- Bolts a linear motor's cast coil blade to a carriage and takes its heat there: 480 N along x, 45 W.
- Datum: x from mid-length, y from the track's open edge (minus is outward), z up from the carriage seat.
- Carriage: M6 cap screws from above at x = ±34, ±112; 4 mm dowels at x = ±101; all at y = −26.5.
- Nine coils, 27.4 wide, pitch 28, corners R9.7, front at y = −9.7; 0.3 mm of resin around them. Two wires leave each at x = ±3.6 from its middle, z = 2.6, for splices and wiring in front.
- Blade: z = 0.4 to 13, 255 long.
- Cable: 7 mm, leaves outward at x = 0, z = 7, with an 8.2 mm ferrule inside. M3 earth screw.
- Sensor board: top at z = 1, x = 51.8 to 116.2, y = −19.8 to −13; from there three fingers, 8.4 wide at x = 56, 84 and 112, run inward under the coils to y = 8; solder area x = 57.2 to 94.8 out to y = −29.3.
- Keep metal out of the magnets' field, y > 0.
- 300 yearly.

Heat and low moving mass both point to aluminium: 6061-T6, milled from flat bar and anodised. Anodising insulates, so the earth screw's seat and thread are masked and stay bare metal; otherwise the bar isn't reliably earthed. The bar is 255 × 30 × 13 mm and ends at y = −3, clear of the magnets.

Nine scallops follow the coil ends at 0.3 mm, because resin is the poor conductor in the heat path. Between them the metal narrows to fins, still 0.9 mm wide where the bar stops.

The wiring runs in a channel 8 mm wide and 10 mm deep in the underside, which keeps a seat on the carriage before and behind it. A notch 11 mm wide and 4 mm high lets each coil's wires in; the board's fingers pass through three of them. Bays open forward for the cable, the earth screw and the board's solder area, and a shallow recess locates the board.

The cable's hole is 7.4 mm, so the 8.2 mm ferrule can't pull through. Carriage screws sit in 6.5 mm counterbores. One dowel has a slot, so spacing errors don't bind.

CAD program (build123d, mm):

```python
"""Mounting bar."""

import math
from build123d import *

POLE = 21
MAGNET_L = 71
GAP = 14.4  # between the magnet rows
M3, M3_CORE = 3, 2.5
LEAD_IN = 0.5
DRILL_POINT = 140
RUNNING_GAP = 0.9
RELIEF = 0.4  # all resin stays this far over the seat, so that only the bar lies on the carriage
FORCER_L = 255
BAR_T = RELIEF + GAP - 2 * RUNNING_GAP
FORCER_FRONT = -33
FRONT_CHAMFER = 5
COILS, PHASES = 9, 3
COIL_PITCH = 4 * POLE / PHASES
COIL_XS = [(k - COILS // 2) * COIL_PITCH for k in range(COILS)]
COIL_Y = MAGNET_L / 2
WINDOW_W, WINDOW_L, WINDOW_R = 10, 73, 1
BUILD = 8.7
COIL_W, COIL_L, COIL_R = WINDOW_W + 2 * BUILD, WINDOW_L + 2 * BUILD, WINDOW_R + BUILD
COIL_PLAY = 0.3  # a side: resin, and against the bar a strip of glass cloth in it
COIL_ROOM_W, COIL_ROOM_L, COIL_ROOM_R = COIL_W + 2 * COIL_PLAY, COIL_L + 2 * COIL_PLAY, COIL_R + COIL_PLAY
SEAM_Y = -3  # where the bar ends, between the coils
CARRIAGE_XS, CARRIAGE_Y = (-112, -34, 34, 112), -26.5  # ISO 4762 M6, the builder's
CARRIAGE_HOLE_D, CARRIAGE_CBORE_D, CARRIAGE_CBORE_DEPTH = 6.6, 11, 6.5
PIN_X, PIN_SLOT_X = -101, 101  # a hole and a slot for ISO 2338 4 mm dowels of the carriage
PIN_D, PIN_PILOT, PIN_DEPTH, PIN_PILOT_DEPTH, PIN_SLOT_L = 4, 3.8, 5, 6, 6
CABLE_HOLE_D = 7.4
CABLE_MOUTH_D = 8.2
CABLE_Z = 7
CHANNEL_HALF, CHANNEL_BACK, CHANNEL_FRONT, CHANNEL_TOP = 125, -12, -20, 10
SMALL_R, POCKET_R = 1.6, 3
BAY_FRONT, CABLE_BAY_TOP, EARTH_BAY_TOP = -29.5, 11.6, 5.6
CABLE_BAY, EARTH_BAY, HALL_BAY = (-7.5, 15), (-7.5, 27.5), (60, 92)
NOTCH_W, NOTCH_TOP = 11, 4  # a low notch lets each coil's tails into the channel
EARTH_X = 23
EARTH_Y = -25.3
EARTH_TAP_DEPTH, EARTH_DRILL_DEPTH = 5.5, 6.3
HALL_XS = COIL_XS[-PHASES:]
BOARD_X, BOARD_Z, BOARD_T = HALL_XS[1], RELIEF + 0.2, 0.4
FINGER_W = 8.4
BOARD_HALF = COIL_PITCH + FINGER_W / 2
BOARD_LAP = 3
BOARD_TOP = BOARD_Z + BOARD_T
UP = (Align.CENTER, Align.CENTER, Align.MIN)
OVER = (180, 0, 0)
TO_FRONT = (90, 0, 0)


def point_length(d):
    """Length of a drill's point."""
    return d / 2 / math.tan(math.radians(DRILL_POINT / 2))


def blind_hole(d, depth, pilot_d, pilot_depth, lead_in):
    """A reamed or tapped hole down from z = 0, with its lead-in and the pilot drill's point."""
    with BuildPart() as hole:
        with BuildSketch(Plane.XZ):
            Polygon((0, 0), (0, -pilot_depth - point_length(pilot_d)), (pilot_d / 2, -pilot_depth), (pilot_d / 2, -depth),
                    (d / 2, -depth), (d / 2, -lead_in), (d / 2 + lead_in, 0), align=None)
        revolve(axis=Axis.Z)
    return hole.part


def blind_slot(length, d, depth):
    """A dowel's slot along x, down from z = 0, with its lead-in."""
    with BuildPart() as slot:
        with BuildSketch():
            SlotOverall(length, d)
        extrude(amount=-depth)
        with BuildSketch():
            SlotOverall(length + 2 * LEAD_IN, d + 2 * LEAD_IN)
        extrude(amount=-LEAD_IN, taper=45)
    return slot.part


def rounded(corners):
    with BuildSketch() as shape:
        Polygon(*[(x, y) for x, y, r in corners], align=None)
        for radius in sorted({r for x, y, r in corners if r}):
            places = [(x, y) for x, y, r in corners if r == radius]
            fillet([v for v in shape.vertices() if any(math.dist((v.X, v.Y), place) < 0.01 for place in places)], radius)
    return shape.sketch


def spans(middles, width):
    return [(x - width / 2, x + width / 2) for x in middles]


def lobes(ends, base, tip, r):
    """Lobes that stand out from the line y = base, left to right."""
    return [(x, y, r) for a, b in ends for x, y in ((a, base), (a, tip), (b, tip), (b, base))]


def channel_outline(*bays):
    return [(-CHANNEL_HALF, CHANNEL_BACK, POCKET_R), (-CHANNEL_HALF, CHANNEL_FRONT, POCKET_R), *lobes(bays, CHANNEL_FRONT, BAY_FRONT, POCKET_R),
            (CHANNEL_HALF, CHANNEL_FRONT, POCKET_R), (CHANNEL_HALF, CHANNEL_BACK, POCKET_R)]


def board_front(play):
    """The board's front edge, so far inside the channel's and the recess's walls."""
    neck = CHANNEL_FRONT + play
    return [(BOARD_X - BOARD_HALF, neck, SMALL_R),
            *lobes([(HALL_BAY[0] - BOARD_LAP + play, HALL_BAY[1] + BOARD_LAP - play)], neck, BAY_FRONT + play, SMALL_R), (BOARD_X + BOARD_HALF, neck, SMALL_R)]


BOARD_RECESS = [(BOARD_X - BOARD_HALF, CHANNEL_BACK, 0), (BOARD_X - BOARD_HALF, CHANNEL_FRONT, 0), *board_front(0)[1:-1],
                (BOARD_X + BOARD_HALF, CHANNEL_FRONT, 0), (BOARD_X + BOARD_HALF, CHANNEL_BACK, 0)]
CABLE_POCKET = lobes([CABLE_BAY], CHANNEL_FRONT + 2, BAY_FRONT, POCKET_R)
NOTCH = lobes(spans([0], NOTCH_W), 0, CHANNEL_FRONT, 0)
WIRING_POCKETS = [(channel_outline(EARTH_BAY, HALL_BAY), EARTH_BAY_TOP), (channel_outline(CABLE_BAY, HALL_BAY), CHANNEL_TOP), (CABLE_POCKET, CABLE_BAY_TOP)]


def coil_pockets():
    """The nine coils' room, with the walls between them left out."""
    with BuildSketch() as pockets:
        with Locations([(x, COIL_Y) for x in COIL_XS]):
            RectangleRounded(COIL_ROOM_W, COIL_ROOM_L, COIL_ROOM_R)
        with Locations((0, COIL_Y)):
            Rectangle(COIL_XS[-1] - COIL_XS[0], 2 * (COIL_Y - SEAM_Y))
    return pockets.sketch


def bar_hollow(start):
    """Scallops, wiring channel, bays and notches, from z = start."""
    scallops, notch, pockets = coil_pockets(), rounded(NOTCH), [(rounded(outline), top) for outline, top in (*WIRING_POCKETS, (BOARD_RECESS, BOARD_TOP))]
    with BuildPart() as hollow:
        for sketch, top in [(scallops, BAR_T), *pockets]:
            with BuildSketch(Plane.XY.offset(start)):
                add(sketch)
            extrude(amount=top - start)
        with BuildSketch(Plane.XY.offset(start)):
            with Locations([(x, 0) for x in COIL_XS]):
                add(notch)
        extrude(amount=NOTCH_TOP - start)
    return hollow.part


hollow = bar_hollow(0)
pin_hole, pin_slot = blind_hole(PIN_D, PIN_DEPTH, PIN_PILOT, PIN_PILOT_DEPTH, LEAD_IN), blind_slot(PIN_SLOT_L, PIN_D, PIN_DEPTH)
with BuildPart() as bar:
    with BuildSketch() as plan:
        with Locations((0, FORCER_FRONT)):
            Rectangle(FORCER_L, SEAM_Y - FORCER_FRONT, align=(Align.CENTER, Align.MIN))
        chamfer(plan.vertices().group_by(Axis.Y)[0], FRONT_CHAMFER)
    extrude(amount=BAR_T)
    add(hollow, mode=Mode.SUBTRACT)
    with Locations([(x, CARRIAGE_Y, BAR_T) for x in CARRIAGE_XS]):
        CounterBoreHole(CARRIAGE_HOLE_D / 2, CARRIAGE_CBORE_D / 2, CARRIAGE_CBORE_DEPTH)
    for cut, x in ((pin_hole, PIN_X), (pin_slot, PIN_SLOT_X)):
        with Locations(Location((x, CARRIAGE_Y, 0), OVER)):
            add(cut, mode=Mode.SUBTRACT)
    with Locations((EARTH_X, EARTH_Y, EARTH_BAY_TOP)):
        Cylinder(M3_CORE / 2, EARTH_DRILL_DEPTH, align=UP, mode=Mode.SUBTRACT)
        Cylinder(M3 / 2, EARTH_TAP_DEPTH, align=UP, mode=Mode.SUBTRACT)
    with Locations(Location((0, FORCER_FRONT, CABLE_Z), TO_FRONT)):
        CounterSinkHole(CABLE_HOLE_D / 2, CABLE_MOUTH_D / 2, BAY_FRONT - FORCER_FRONT, counter_sink_angle=90)

result = bar.part
```
